An ultrasound probe hangs beside a robot's tool, and this part joins the two; 2,000 are made a year. From the centre of the robot's flange face, to which the tool is bolted, with z toward the water, the tool's side wall runs from z = −35 to 112 at x = 46.3 mm, leaning inward 0.6° above and below z = 39.5, with M4 threads at y = −15, z = 14, 28, 66 and 102; the probe's axis is at x = 84, y = −15, with a 13 mm cable sleeve from z = 32 to 50, a handle of 34 x 22 mm from 62 to 126, a 4 mm ridge on its +x side from 116 to 126, and a head of 37 x 26 mm down to 156. A clamping plate, from z = 46 to 108, lies on the plane y = −26, drawn up by M4 thumb screws at x = 59.5, z = 53 and 90; the face takes 5 N, water reaches z = 131, the 4 mm cable has a fixed plug, and the probe must fit one way only.

The probe slides in from below, so the bracket is a spine with two hoops: an eye round the cable sleeve and a collar round the handle's lower end. The head's shoulder stops against the collar, whose mouth is 36.3 mm wide. The collar ends at z = 126, 5 mm above the water.

The plug can't pass an eye, so both hoops have a 5 mm slot for the cable. The collar's slot also takes the ridge, which settles which way round the probe goes. Four ribs leave 34 mm between them and keep the probe from turning.

Glass-filled nylon is at least twice as stiff as ABS. The bed widens toward the head, so that its core draws out that way, and pockets from the back keep walls between 2.5 and about 4 mm.

At worst a side screw is pulled with 5 x (156 − 66) / 36 = 12.5 N. The screws pass a 3 mm wall in 6 mm holes, with room for metal sleeves, and 8.5 mm holes behind them let the key in.

The model, in CadQuery:

```python
"""Probe bracket."""

import math
import cadquery as cq

CORE_DRAFT = 1.5
BOX_W = 92.6
BOX_TOP = -35
BOX_SPLIT = 39.5
BOX_DRAFT = 0.6  # degrees, for the moulds; the tool's side wall leans by it too
BOX_WALL = 2.5
BOX_ROOT = BOX_WALL / 2  # the radius of the inside corners between walls
LEG_END = 112
SLEEVE_D = 6
SLEEVE_HEAD_H = 0.8
PROBE_X = 84
PROBE_Y = -15
PROBE_W = 34
PROBE_T = 22
PROBE_END = 156
CLAMP_T, CLAMP_OUT, CLAMP_SPINE, COLLAR_Z, COLLAR_H, EYE_Z = 30, 76, 65.6, 116, 10, 36
KNOB_X = 59.5
KNOB_Z = (53, 90)
JAW_Z = (46, 108)
CABLE_GAP, INSERT_HEAD = 5, 7.5
CLAMP_SCREWS_Z, CLAMP_WALL, CLAMP_ACCESS = (14, 28, 66, 102), 3, 8.5  # behind the probe


def drafted(outline, depth, draft):
    """Extrude a workplane's outline so that it narrows by the draft and keeps its sharp corners."""
    wire = outline.val()
    inset = abs(depth) * math.tan(math.radians(draft))
    end = wire.offset2D(-inset, "intersection")[0].translate(outline.plane.zDir * depth)
    return cq.Workplane(obj=cq.Solid.makeLoft([wire, end]))


def post(d, tail, length, draft=CORE_DRAFT):
    """A screw post that grows toward -Z, with a web along +X to the nearest wall."""
    body = cq.Workplane()
    for z, grow in ((0, 0), (-length, 2 * length * math.tan(math.radians(draft)))):
        r, w = (d + grow) / 2, (tail + grow) / 2
        neck = math.sqrt(r**2 - w**2)
        body = (
            body.workplane(offset=z)
            .moveTo(neck, w)
            .threePointArc((-r, 0), (neck, -w))
            .lineTo(20, -w)
            .lineTo(20, w)
            .close()
        )
    return body.loft(ruled=True)


def box_side(z):
    return BOX_W / 2 - abs(z - BOX_SPLIT) * math.tan(math.radians(BOX_DRAFT))


def across_probe(y=0):
    """A plane at y from the probe's middle, whose normal looks to the front."""
    return cq.Workplane("XZ", origin=(0, PROBE_Y + y, 0))


def probe_bed():
    """The room for the probe's handle, and the eye for its cable sleeve.
    Four ribs hold the handle in the image plane. The collar's slot lets the cable in, and is the only way for the probe's ridge"""
    sections = [
        cq.Sketch()
        .rect(PROBE_W + 0.9 + play, PROBE_T + play)
        .vertices()
        .chamfer(3.4)
        .moved(cq.Location((PROBE_X, PROBE_Y, z)))
        for z, play in ((JAW_Z[0] - 0.6, -0.34), (PROBE_END, 2))
    ]
    bed = cq.Workplane().placeSketch(*sections).loft(ruled=True)
    rib_h = COLLAR_Z + COLLAR_H - JAW_Z[0]
    rib = (
        cq.Workplane("XZ")
        .polyline([(0, 0), (1.5, 0), (1.5, rib_h), (0.2, rib_h + 0.9), (0, rib_h + 0.9)])
        .close()
        .revolve(360, (0, 0), (0, 1))
    )
    for x in (-(PROBE_W + 3) / 2, (PROBE_W + 3) / 2):
        for y in (-(CABLE_GAP + 3.8) / 2, (CABLE_GAP + 3.8) / 2):
            bed = bed.cut(rib.translate((PROBE_X + x, PROBE_Y + y, JAW_Z[0] - 1)))
    slot = cq.Workplane(origin=(PROBE_X + PROBE_W / 2, PROBE_Y, COLLAR_Z - 1)).rect(12, CABLE_GAP)
    bed = bed.union(drafted(slot, PROBE_END - COLLAR_Z + 1, -BOX_DRAFT))
    eye = (
        cq.Workplane(obj=cq.Solid.makeCone(13.4 / 2, 13.7 / 2, JAW_Z[0] - EYE_Z + 1))
        .rotate((0, 0, 0), (0, 0, 1), -90)
        .translate((PROBE_X, PROBE_Y, EYE_Z - 1))
    )
    return bed.union(eye)


def eye_gap():
    """The way into the eye for the probe's cable."""
    return drafted(across_probe(-5).center(PROBE_X, EYE_Z + 4).rect(CABLE_GAP, 9), 7, -2)


def bracket_moulding():
    side, half, top, heel, end = BOX_W / 2, CLAMP_T / 2, BOX_TOP + 2, LEG_END - 2, COLLAR_Z + COLLAR_H
    floor, inner = BOX_WALL - PROBE_T / 2, lambda z: (box_side(z) + CLAMP_WALL + 0.1, z)

    collar = (
        cq.Workplane(origin=(PROBE_X, PROBE_Y, COLLAR_Z))
        .box(PROBE_W + 9, CLAMP_T, COLLAR_H, centered=(True, True, False))
        .edges("|Z")
        .fillet(10)
    )
    eye = (
        cq.Workplane(origin=(PROBE_X, PROBE_Y, EYE_Z))
        .circle(10.3)
        .extrude(8)
        .union(
            cq.Workplane(origin=(PROBE_X, PROBE_Y, EYE_Z)).box(17, 4, 8, centered=(False, True, False))
        )
    )
    hoops = []
    for hoop, z, width, height in ((collar, COLLAR_Z, PROBE_W + 8.8, COLLAR_H), (eye, EYE_Z, 33, 7)):
        frame = across_probe().center(PROBE_X, z + height / 2).rect(width, height - 0.1)
        front = drafted(frame, half + 1, 2 * BOX_DRAFT)
        back = drafted(frame, -half - 1, 2 * BOX_DRAFT)
        hoops.append(hoop.intersect(front.union(back)))

    # in its back
    upper = across_probe(floor).polyline([
        inner(JAW_Z[0] - 0.3),
        (CLAMP_OUT, JAW_Z[0] - 0.3),
        (CLAMP_OUT, end - 3.8),
        (side + 14.2, end - 3.8),
        inner(heel - 1),
    ]).close()
    spine = (
        cq.Workplane(origin=(CLAMP_SPINE, PROBE_Y, 0))
        .polyline([(-3.2, -half), (-2.9, 8.5), (5.6, half + 2), (-30, half + 2), (-30, -half)])
        .close()
        .extrude(end)
    )
    lower = across_probe(BOX_WALL - half).polyline([
        inner(top + 3),
        (side + 6.5, top + 3),
        (CLAMP_OUT - 5, 9),
        (CLAMP_OUT - 3, JAW_Z[0] - 3.3),
        inner(JAW_Z[0] - 3.3),
    ]).close()
    pockets = (
        drafted(upper, floor - half - 1, -BOX_DRAFT)
        .intersect(spine)
        .union(drafted(lower, -CLAMP_T, -BOX_DRAFT))
        .edges()
        .filter(lambda e: PROBE_Y - half <= e.Center().y <= PROBE_Y + half)
        .fillet(BOX_ROOT)
    )
    for z in KNOB_Z:
        pockets = pockets.cut(
            post(8.5, 2, 7).rotate((0, 0, 0), (1, 0, 0), -90).translate((KNOB_X, PROBE_Y - 3, z))
        )

    outline = across_probe().polyline([
        (side + 9, top),
        (CLAMP_OUT - 2, 8),
        (CLAMP_OUT, EYE_Z - 2),
        (CLAMP_OUT, end),
        (side + 14, end),
        *[(box_side(z), z) for z in (heel, BOX_SPLIT, top)],
    ]).close()
    wire = outline.val()
    corners = [v for v in wire.Vertices() if side + 1 < v.X < CLAMP_OUT - 1]
    outline = outline.newObject([wire.fillet2D(8, corners)])
    bracket = drafted(outline, half, BOX_DRAFT).union(drafted(outline, -half, BOX_DRAFT))
    for x, y, z in ((side - 2, -PROBE_T / 2, JAW_Z[0] - 0.3), (CLAMP_SPINE, -7, JAW_Z[0])):
        room = across_probe(y).center(x, z).rect(BOX_W, BOX_W, centered=False)
        bracket = bracket.cut(drafted(room, half, -BOX_DRAFT))
    for hoop in hoops:
        bracket = bracket.union(hoop)
    bracket = bracket.cut(probe_bed()).cut(eye_gap()).cut(pockets)
    return (
        bracket.copyWorkplane(across_probe(-PROBE_T / 2))
        .pushPoints([(KNOB_X, z) for z in KNOB_Z])
        .cboreHole(5, INSERT_HEAD + 0.2, SLEEVE_HEAD_H, 9)
    )


bracket = bracket_moulding()
for start, stop, d in (
    (BOX_W / 2 - 1, KNOB_X - 5, SLEEVE_D),
    (KNOB_X - 5, CLAMP_OUT, CLAMP_ACCESS),
):
    bracket = bracket.cut(
        cq.Workplane(cq.Plane((start, PROBE_Y, 0), (0, 0, 1), (1, 0, 0)))
        .pushPoints([(z, 0) for z in CLAMP_SCREWS_Z])
        .circle(d / 2)
        .extrude(stop - start)
    )

result = bracket
```
